Under the head of a wheel arm, this part holds the fixed axle of a hub motor. Take x outward from the vehicle's middle and y across the axle; the arm's flat underside lies at the axle's centre height, from x 127 to 192 and y ±16.5. The axle begins at x 156 with a collar 15 mm in diameter and 5 mm long. From there to x 192 it has two level flats, 13 mm apart and 7.3 mm wide. Four M5 × 25 screws come down through the arm at x 163 and 185, y ±12, and reach 15 mm below the axle's centre. A 6 mm cable leaves the axle's inner end and bends sideways toward the arm's pivot. The motor's torque peaks at 11 N·m. The axle runs 82.5 mm above a wet floor, and 50 mm must stay clear. 600 a year are required.

The cap must clamp the flats hard, so it may never touch the arm first. I stop its top face 0.2 mm short of the axle's centre plane, and the screws then squeeze the flats.

It is a 61 × 33 mm block milled from 6061-T6. The seat's floor lies 6.5 mm below the centre plane. Peak torque acts as a couple on opposite halves of the two flats, about 4.9 mm apart: 11 / 0.0049 = 2.2 kN. On a half flat of 3.6 × 31 mm that is 20 MPa on average, low for this alloy.

The underside is 15 mm below the axle's centre. This gives the M5 threads nearly the cap's full height and leaves 67 mm above the floor with the arm at rest. The threads are in the cap, so no nuts hang below it.

At the inner end a deeper pocket takes the collar, which keeps the axle from pulling out. A curved groove, 8 mm wide and 3.8 mm deep, gives the cable its lower half of the way out.

The part in build123d (millimetres):

```python
"""Left axle cap."""

import functools
import math
from build123d import *

TRACK = 490
BEARING_BORE = 15
AXLE_END = -89
AXLE_AF = 13
AXLE_COLLAR = 5
BLOCK_IN = 131
BLOCK_OUT = 192
HEAD_HALF = 16.5
CAP_H = 15
CAP_GAP = 0.2
CAP_SCREW_X = (163, 185)
CAP_SCREW_Y = 12
SEAT_END, SEAT_W, WAY_R, WAY_W, WAY_DEPTH = 152, 15.1, 19, 8, 4  # axle seat and cable way
DOWN = (0, 0, -1)
HANGING = (Align.CENTER, Align.CENTER, Align.MAX)


def sin(degrees):
    return math.sin(math.radians(degrees))


def tan(degrees):
    return math.tan(math.radians(degrees))


CAP_HOLES = [(x, s * CAP_SCREW_Y) for x in CAP_SCREW_X for s in (-1, 1)]


def rounded(points):
    """The corners (x, y) or (x, y, radius) of a closed outline as (start, middle, end) of their arcs."""
    corners = []
    for before, here, after in zip(points[-1:] + points[:-1], points, points[1:] + points[:1]):
        p = Vector(*here[:2])
        if len(here) == 2:
            corners.append((p, None, p))
            continue
        u, v = (Vector(*before[:2]) - p).normalized(), (Vector(*after[:2]) - p).normalized()
        half = u.get_angle(v) / 2
        corners.append((p + u * (here[2] / tan(half)), p + (u + v).normalized() * (here[2] / sin(half) - here[2]), p + v * (here[2] / tan(half))))
    return corners


def outline(points, plane=Plane.XY):
    """A face on the plane through the points; a third number rounds that corner."""
    corners, edges = rounded(list(points)), []
    for (start, middle, end), following in zip(corners, corners[1:] + corners[:1]):
        if middle is not None:
            edges.append(Edge.make_three_point_arc(start, middle, end))
        if (following[0] - end).length > 1e-6:
            edges.append(Edge.make_line(end, following[0]))
    return plane * Face(Wire(edges))


def rectangle(x0, y0, x1, y1, *radius):
    return [(x0, y0, *radius), (x1, y0, *radius), (x1, y1, *radius), (x0, y1, *radius)]


def pad(points, plane, height, mode=Mode.ADD):
    extrude(outline(points, plane), amount=height, dir=plane.z_dir, mode=mode)


def drill(seats, d, depth, start=0):
    """Holes under the seats, from start to start + depth below them."""
    with Locations(*[s * Pos(0, 0, -start) for s in seats]):
        Cylinder(d / 2, depth, align=HANGING, mode=Mode.SUBTRACT)


def level(z):
    return Plane.XY.offset(z)


AXLE_IN = TRACK / 2 + AXLE_END
COLLAR_DEPTH = BEARING_BORE / 2 + 0.2


def axle_seat():
    return outline(rectangle(SEAT_END, -SEAT_W / 2, BLOCK_OUT + 10, SEAT_W / 2, 3.2))


def collar_pocket():
    """The deeper end of the seat, in which the axle's collar lies."""
    return outline(rectangle(SEAT_END, -SEAT_W / 2, AXLE_IN + AXLE_COLLAR + 0.3, SEAT_W / 2, 3.2))


def cable_way():
    """The groove in which the motor's cable turns back from the axle's end."""
    with BuildSketch() as way:
        SlotArc(CenterArc((AXLE_IN, WAY_R), WAY_R, 165, 105, mode=Mode.PRIVATE), WAY_W)
    return way.sketch


CAP_PLAN = rectangle(BLOCK_IN, -HEAD_HALF, BLOCK_OUT, HEAD_HALF, 1.5)


@functools.cache
def make_left_cap():
    with BuildPart() as cap:
        pad(CAP_PLAN, level(-CAP_H), CAP_H - CAP_GAP)  # the gap lets the screws squeeze the axle's flats
        extrude(axle_seat(), amount=AXLE_AF / 2, dir=DOWN, mode=Mode.SUBTRACT)
        extrude(collar_pocket(), amount=COLLAR_DEPTH, dir=DOWN, mode=Mode.SUBTRACT)
        extrude(cable_way(), amount=WAY_DEPTH, dir=DOWN, mode=Mode.SUBTRACT)
        drill([Pos(x, y) for x, y in CAP_HOLES], 5, CAP_H)
    return cap.part


result = make_left_cap()
```
